Body of a linear slide, 585 mm long between its end plates. Datum: x from the far end, y from the centreline, z from the mounting face.

- Guide rail: 15 wide, 470 long from x = 10, underside at z = 6. Eight M4 screws at 60 pitch from x = 35. Datum side at y = +7.5.
- Screw supports stand at z = 9, up to 59 wide. M5 screws at (26, ±21.5), (538, ±13), (563, ±13); 4 mm dowels at (7, ±21.5), (520, 13), (575, −13).
- Moving carriage: 57 wide inside the body; its arms pass outward above z = 53.5.
- Machine: M5 screws from below at y = ±30, any pitch, chosen with the end plates fitted. 5 mm dowels at x = 92.5 and 492.5, y = 13.
- Sensor carriers: M4 along the +y side at z = 12.5, adjustable.
- Runaway load: 4.7 kN along x at z = 45.
- Dry hall; low mass matters. 1,000 a year.

The section is constant over 585 mm and mass matters, so the base is an aluminium 6063-T6 extrusion, anodised. The underside is milled flat. Rail groove, support pads and holes are cut from it in one clamping, which keeps rail and screw parallel.

The channel is 75 wide with 7.5 mm walls, leaving 1.5 mm beside the carriage. The walls stop at 52, 1.5 mm under its arms. They are thick enough for nut slots up to 5.7 deep on each side.

The groove is 15.1 wide, and its +y shoulder locates the rail. Its 6 mm floor is tapped through for the rail screws.

Two slots in the underside take M5 nuts at any pitch, behind lips 2 mm thick. Pockets of 26 × 9, 60 mm from each end, let the nuts in with the end plates fitted; no nut can hold within them. The four 4 mm dowels are a press fit, 8 deep.

The model, in CadQuery:

```python
"""Base."""

import math
import cadquery as cq

LENGTH = 585
WIDTH = 75
EDGE_BREAK = 0.4  # chamfer along the underside's two outer edges
WALL_TOP = 52
WALL = 7.5
WALL_ROUND = 4.5
EDGE_R = 0.5  # corners of the extrusions
FLOOR = 8.5
PAD_Z = 9  # milled pads under the housings
PAD_Y = 28.5
SEAT_Z = 6  # rail seat
GROOVE_PLAY = 0.1  # the rail's datum side bears on the groove's +y shoulder
SLOT_M4 = (4.2, 1.5, 7.3, 4)  # mouth, lip, width and depth of the room for an ISO 4032 M4 nut
SLOT_M5 = (5.2, 1.5, 8.3, 4.2)  # the same for a DIN 557 M5 square nut
LOW_SLOT_Z = 12.5
HIGH_SLOT_Z = 35
FOOT_SLOT = (5.2, 2, 8.3, 4.2)  # mounting slots in the milled underside, for DIN 557 M5 nuts or bar nuts of that section up to 16 long
FOOT_SLOT_Y = 30
NUT_ENTRY = (26, 9)  # pockets through which those nuts go in: length, width
NUT_ENTRY_END = 60
LOCATING_D = 5  # two H7 holes for the machine's ISO 8734 dowels
LOCATING_PITCH = 400
FOOT_SCREW_Y = 13  # screws and dowels of the bearing housing
DOWEL_D = 4
DOWEL_L = 12
DOWEL_OUT = 4
PRESS = 0.02  # interference of a dowel in the base
RAIL_W = 15
RAIL_X = 245  # its middle
RAIL_PITCH = 60
RAIL_HOLES = 8
HOUSING_L = 75
FOOT_SCREW_X = (28, 53)
DOWEL_END = 10
TOE_Y = 21.5
TOE_SCREW_X = 26
SUPPORT_DOWEL_X = 7
HOUSING_X = LENGTH - HOUSING_L
SIDES = (-1, 1)
RAIL_XS = [(k - (RAIL_HOLES - 1) / 2) * RAIL_PITCH for k in range(RAIL_HOLES)]
HOUSING_FEET = [(x, s * FOOT_SCREW_Y) for x in FOOT_SCREW_X for s in SIDES]
HOUSING_DOWELS = [(DOWEL_END, FOOT_SCREW_Y), (HOUSING_L - DOWEL_END, -FOOT_SCREW_Y)]
SUPPORT_FEET = [(TOE_SCREW_X, s * TOE_Y) for s in SIDES]
SUPPORT_DOWELS = [(SUPPORT_DOWEL_X, s * TOE_Y) for s in SIDES]
BASE_RAIL_HOLES = [(RAIL_X + x, 0) for x in RAIL_XS]
BASE_FOOT_HOLES = [(start + x, y) for start, feet in ((HOUSING_X, HOUSING_FEET), (0, SUPPORT_FEET)) for x, y in feet]
BASE_DOWELS = [(start + x, y) for start, dowels in ((HOUSING_X, HOUSING_DOWELS), (0, SUPPORT_DOWELS)) for x, y in dowels]
BASE_LOCATING_HOLES = [((LENGTH + e * LOCATING_PITCH) / 2, FOOT_SCREW_Y) for e in SIDES]
BASE_NUT_ENTRIES = [(x, s * FOOT_SLOT_Y) for x in (NUT_ENTRY_END, LENGTH - NUT_ENTRY_END) for s in SIDES]


def bar(width, height, y, z):
    """A bar along the whole base, standing on z."""
    return cq.Workplane("XY").box(LENGTH, width, height, centered=(False, True, False)).translate((0, y, z))


def t_slot(mouth, lip, wide, deep):
    right = [(mouth / 2, 0), (mouth / 2, lip), (wide / 2, lip), (wide / 2, lip + deep)]
    left = [(-y, z) for y, z in reversed(right)]
    return cq.Workplane("YZ").polyline(right + left).close().extrude(LENGTH)


def is_at(edge, *points):
    """Whether the edge runs through one of these points of the section or their mirror images."""
    c = edge.Center()
    return any(math.hypot(abs(c.y) - y, c.z - z) < 0.01 for y, z in points)


def is_slot_mouth(edge):
    c = edge.Center()
    return abs(c.y) > WIDTH / 2 - 0.01 and 0.01 < c.z < WALL_TOP - 0.01


half = WIDTH / 2

base = (
    bar(WIDTH, WALL_TOP, 0, 0)
    .cut(bar(WIDTH - 2 * WALL, WALL_TOP, 0, FLOOR))
    .union(bar(2 * PAD_Y, PAD_Z - FLOOR, 0, FLOOR))
    .cut(bar(RAIL_W + GROOVE_PLAY, PAD_Z, -GROOVE_PLAY / 2, SEAT_Z))
)
for s in SIDES:
    for size, z in ((SLOT_M4, LOW_SLOT_Z), (SLOT_M5, HIGH_SLOT_Z)):
        base = base.cut(t_slot(*size).rotate((0, 0, 0), (1, 0, 0), s * 90).translate((0, s * half, z)))
    base = base.cut(t_slot(*FOOT_SLOT).translate((0, s * FOOT_SLOT_Y, 0)))

base = (
    base.edges("|X")
    .filter(lambda e: is_slot_mouth(e) or is_at(e, (half - WALL, WALL_TOP), (half - WALL, FLOOR)))
    .fillet(EDGE_R)
)
base = base.edges("|X").filter(lambda e: is_at(e, (half, WALL_TOP))).fillet(WALL_ROUND)
base = base.edges("|X").filter(lambda e: is_at(e, (half, 0))).chamfer(EDGE_BREAK)

base = (
    base.copyWorkplane(cq.Workplane("XY", origin=(0, 0, SEAT_Z)))
    .pushPoints(BASE_RAIL_HOLES)
    .hole(4, SEAT_Z)  # tapped through
    .copyWorkplane(cq.Workplane("XY", origin=(0, 0, PAD_Z)))
    .pushPoints(BASE_DOWELS)
    .hole(DOWEL_D - PRESS, DOWEL_L - DOWEL_OUT)
    .pushPoints(BASE_DOWELS)
    .hole(DOWEL_D - 0.2, PAD_Z)  # the core hole lets the air out
    .pushPoints(BASE_FOOT_HOLES)
    .hole(5, PAD_Z)  # tapped through
    .pushPoints(BASE_LOCATING_HOLES)
    .hole(LOCATING_D, PAD_Z)
)

nut_entries = (
    cq.Workplane("XY")
    .pushPoints(BASE_NUT_ENTRIES)
    .slot2D(*NUT_ENTRY)
    .extrude(FOOT_SLOT[1] + FOOT_SLOT[3])
)

result = base.cut(nut_entries)
```
